Counter staff wipe out the rear of a food machine's tray tunnel through an opening in its back cover, and 800 machines a year need something to close it that comes off by hand and can be washed. Taking the top of the steel shelf inside and the cover's outer face as datum, the opening is 224 mm wide and runs from 0.4 mm below the shelf to 36 mm above it; the shelf lies between 4 and 27 mm inside the face and has two flush 8 mm magnets, 13 mm in and 60 mm either side of the middle. There is no load but the hand's, and the air carries steam and rice vinegar.

The magnets are already in the shelf, so the hatch can hold itself if its steel is magnetic. That rules out 304. Ferritic 430 stainless is attracted and still stands kitchen air, though it resists vinegar less well.

It is one strip of 1.5 mm sheet, laser-cut and bent once to an L. The foot reaches 21 mm inside the cover's face and so covers both magnets. The upright stands 0.1 mm outside the cover and is 40 mm high, which laps 4 mm over the opening's upper edge and stops the hatch from being pushed in.

At 222.4 mm wide it has 0.8 mm of room on each side. A slot 40 × 8 mm, 20 mm above the shelf, gives a fingertip its hold, so nothing sticks out at the back. The cut edges are brushed because hands meet them daily.

The part in OpenSCAD (millimetres):

```openscad
/* Rear hatch, placed as in the machine: X is width, Y runs from front to back, Z is up.
The shelf's top lies at Z = 136 (DAM_Z), the cover's outer face at Y = 555 (DEPTH). */

$fn = 96;

DEPTH = 555;
DECK_Z = 126;
THIN = 1.5;
DAM_Z = DECK_Z + 10;
HATCH_HALF = 112;
HATCH_Z = [DAM_Z - 0.4, 172];
eps = 0.01;

function polar(centre, radius, angle) = centre + radius * [cos(angle), sin(angle)];

function arc(centre, radius, start, end, steps = 24) =
    [for (i = [0 : steps]) polar(centre, radius, start + (end - start) * i / steps)];

module slot(a, b, width) {
    hull()
        for (p = [a, b])
            translate(p) circle(d = width);
}

// The section of a bent sheet, its inside radius is t.
module strip(front, bottom, back, top, t) {
    bend = [back - 2 * t, bottom + 2 * t];
    polygon(concat(
        [[front, bottom]],
        arc(bend, 2 * t, -90, 0),
        [[back, top], [back - t, top]],
        arc(bend, t, 0, -90),
        [[front, bottom + t]]
    ));
}

module rear_hatch() {
    face = DEPTH + THIN + 0.1;  // its upper edge laps over the rear cover
    difference() {
        translate([0.8 - HATCH_HALF, 0, 0])
            rotate([90, 0, 90])
                linear_extrude(2 * (HATCH_HALF - 0.8))
                    strip(534, DAM_Z, face, HATCH_Z[1] + 4, THIN);
        translate([0, face + eps, 0])
            rotate([90, 0, 0])
                linear_extrude(face + eps - DEPTH)
                    slot([-16, 156], [16, 156], 8);
    }
}

rear_hatch();
```
